- Links two forks of a drive shaft joint at right angles, so that the joint can bend while it turns.
- Datum: the centre, where the two pivot axes meet.
- On each of four arms, 24 needles of 2.5 x 9.8 mm run in a 22.00 mm cup, from 23.3 to 33.1 mm out. They need 0.02 to 0.08 mm of play.
- A plastic thrust washer's face lies 33.1 mm out and is to be lightly loaded.
- A rubber lip, 19.4 mm across when free, runs 19.8 to 20.3 mm out.
- An M6 elbow grease nipple goes in the middle, square to both pivot axes; it must feed all four bearings.
- The cross must tilt into forks whose inner faces are 48 mm apart.
- Load: 18.2 kN on each arm for a short time, rocking 20 degrees each way.
- Mud and water outside the lips.
- 20,000 a year.

Needles run straight on the arms, so the surface must be hard and the core tough. I choose 16MnCr5, forged flat, turned, carburised and ground.

The needle fit sets the trunnion: 22 - 2 x 2.5 - 0.06 = 16.94 mm. Its ends lie 33.12 mm out, which presses each washer by 0.02 mm.

Inboard, a 20 mm land carries the lip with 0.3 mm of squeeze. The highest bending is at its foot, 16 mm out: 18,200 x 11.8 / 782 = 275 MPa, which the core carries. A 0.8 mm radius eases that corner, and the arm grows to 22 mm behind it.

Grease goes from the nipple's hole to the centre and along a 5 mm passage in each arm. A 2 mm slot across each end lets it past the washer to the needles. The nipple has a flat seat 11 mm from the centre.

The hub is 28 mm across and 24 mm thick, with draft both ways from the parting.

The part in FreeCAD (millimetres):

```python
"""Cross."""

import math

import FreeCAD as App
import Part
from FreeCAD import Vector

LEAD = 0.5
DRAFT = 5
SPAN = 74.6  # over the cups
CUP_BORE = 22
CUP_FLOOR = 3
NEEDLE_D = 2.5
PLAY, PRELOAD = 0.06, 0.02  # across the needles; on each thrust washer, set by the choice of circlip
WASHER = 1.2
TRUNNION_D = CUP_BORE - 2 * NEEDLE_D - PLAY
TRUNNION_END = SPAN / 2 - CUP_FLOOR - WASHER + PRELOAD
SHOULDER_D, SHOULDER, SHOULDER_R = 20, 22.5, 0.8
CROSS_ARM_D, CROSS_ARM, TRUNNION_CHAMFER = 22, 16, 0.8
HUB_D, HUB_THICKNESS, HUB_R, CROTCH_R = 28, 24, 4, 2
PASSAGE_D, POCKET_D, POCKET_DEPTH, SLOT, SLOT_DEPTH = 5, 7, 6, 2, 0.8  # grease ways
NIPPLE_SEAT, NIPPLE_SPOT, NIPPLE_SPOT_R, NIPPLE_CORE = 11, 13, 1, 13.5
NIPPLE_THREAD = 6
SLOPE = math.tan(math.radians(DRAFT))
X, Z = Vector(1, 0, 0), Vector(0, 0, 1)
TRUNNION = [(TRUNNION_D / 2 - TRUNNION_CHAMFER, TRUNNION_END), (TRUNNION_D / 2, TRUNNION_END - TRUNNION_CHAMFER), (TRUNNION_D / 2, SHOULDER),
            (SHOULDER_D / 2 - LEAD, SHOULDER), (SHOULDER_D / 2, SHOULDER - LEAD), (SHOULDER_D / 2, CROSS_ARM), (CROSS_ARM_D / 2, CROSS_ARM)]


def turned(profile, axis=Z, rounds=()):
    """A solid of revolution through (r, z) about Z or (x, r) about X; rounds: (point, radius)."""
    radii = dict(rounds)
    points = [Vector(a, 0, b) for a, b in profile]
    corners = []
    for i, point in enumerate(points):
        back = (points[i - 1] - point).normalize()
        ahead = (points[(i + 1) % len(points)] - point).normalize()
        radius = radii.get(profile[i], 0)
        half = back.getAngle(ahead) / 2
        setback = radius / math.tan(half)
        middle = point
        if radius:
            middle = point + (back + ahead).normalize() * (radius / math.sin(half) - radius)
        corners.append((point + back * setback, middle, point + ahead * setback, radius))
    edges = []
    for i, (start, middle, end, radius) in enumerate(corners):
        edges.append(Part.LineSegment(corners[i - 1][2], start).toShape())
        if radius:
            edges.append(Part.Arc(start, middle, end).toShape())
    return Part.Face(Part.Wire(edges)).revolve(Vector(0, 0, 0), axis, 360)


def on_trunnions(shape):
    """The shape, drawn along Z, on each of the four trunnions."""
    return [shape.rotated(Vector(0, 0, 0), X, 90 * k) for k in range(4)]


r, half = HUB_D / 2, HUB_THICKNESS / 2
rims = [(x, r - half * SLOPE) for x in (half, -half)]
hub = turned([(-half, 0), (half, 0), rims[0], (0, r), rims[1]], X, [(rim, HUB_R) for rim in rims])
trunnion = turned([(0, TRUNNION_END), *TRUNNION, (CROSS_ARM_D / 2, 0), (0, 0)],
                  rounds=[(corner, SHOULDER_R) for corner in (TRUNNION[2], TRUNNION[5])])

# crotches between the arms and around the hub
part = hub.multiFuse(on_trunnions(trunnion)).removeSplitter()
crotches = [e for e in part.Edges if isinstance(e.Curve, (Part.BSplineCurve, Part.Ellipse))]
part = part.makeFillet(CROTCH_R, crotches)

passage = Part.makeCylinder(PASSAGE_D / 2, TRUNNION_END)
pocket = Part.makeCylinder(POCKET_D / 2, POCKET_DEPTH, Vector(0, 0, TRUNNION_END - POCKET_DEPTH))
slot = Part.makeBox(SLOT, SHOULDER_D, SLOT_DEPTH, Vector(-SLOT / 2, -SHOULDER_D / 2, TRUNNION_END - SLOT_DEPTH))
for way in (passage, pocket, slot):
    part = part.cut(on_trunnions(way))

seat = Vector(-NIPPLE_SEAT, 0, 0)
rim = (-NIPPLE_SEAT, NIPPLE_SPOT / 2)
spot = turned([(rim[0], 0), (rim[0] - HUB_THICKNESS, 0), (rim[0] - HUB_THICKNESS, rim[1]), rim], X, [(rim, NIPPLE_SPOT_R)])
part = part.cut(spot)
part = part.cut(Part.makeCylinder(NIPPLE_THREAD / 2, NIPPLE_SEAT, seat, X))
part = part.cut(Part.makeCylinder(PASSAGE_D / 2, NIPPLE_CORE, seat, X))

result = part.removeSplitter()
Part.show(result)
```
